Design the fixed cross-axle for a sprung track bogie. It ties two 5 mm steel plates that stand 194 mm apart and have 8.4 mm holes for it. In two places on each bogie it carries a road roller on ball bearings of 17 mm bore, centred 55 mm to each side of the middle. In a third it is the pivot on which the bogie rocks, in greased bronze bushes of 17.1 mm bore, centred 46.5 mm from the middle. Loose spacers fill the rest of its length and are threaded on from the ends. In the worst case one plate pushes an end of the pivot with 2,700 N. Mud and water reach it. The robot has two such bogies, so 150 axles are needed a year.

Bearings, bushes and spacers all slide on from the ends, so the axle is a plain bar of 17 mm with no shoulder. It can then be ground centreless in one pass over its whole length, and one piece serves as roller axle and as pivot.

It is 194 mm long, and its end faces set the plates apart. An M8 thread, 20 mm deep in each end, takes a bolt that clamps the plate against the face. A longer axle through the plates would need larger holes and outside nuts.

The pivot's bending is highest at the bush, 50.5 mm inside the plate: 2,700 x 50.5 / 482 = 283 MPa. Steel C45 yields at about 420, which mild steel wouldn't reach. The threads end far outside that section. Ends are chamfered 0.5 mm to lead the bearings on, and zinc plating slows rust.

The model, in CadQuery:

```python
"""Front bogie axle."""

import math
import cadquery as cq

BOGIES = {"front": (-260, 1, 194), "rear": (212, -1, 132)}  # x, facing, width between its plates
AXLE_D = 17
PITCH = {3: 0.5, 4: 0.7, 5: 0.8, 6: 1, 8: 1.25, 12: 1.75, 16: 2}
TAP_DRILL = {3: 2.5, 4: 3.3, 5: 4.2, 6: 5, 8: 6.8, 12: 10.2, 16: 14}


def tapped(d, depth, run_on=4, point_angle=140):
    """A blind tapped hole below z = 0, with the tap drill's run-on and point."""
    r, floor = TAP_DRILL[d] / 2, -depth - run_on * PITCH[d]
    tip = floor - r * math.tan(math.radians(90 - point_angle / 2))
    return (
        cq.Workplane("XZ")
        .polyline([(0, 0), (d / 2, 0), (d / 2, -depth), (r, -depth), (r, floor), (0, tip)])
        .close()
        .revolve(360, (0, 0, 0), (0, 1, 0))
    )


def make_axle(length, d=AXLE_D, thread=8, depth=20):
    """A plain bar, tapped at both ends."""
    hole = tapped(thread, depth).translate((0, 0, length / 2))
    return (
        cq.Workplane("XY")
        .cylinder(length, d / 2)
        .edges("%CIRCLE")
        .chamfer(0.5)
        .cut(hole)
        .cut(hole.mirror("XY"))
    )


result = make_axle(BOGIES["front"][2])
```
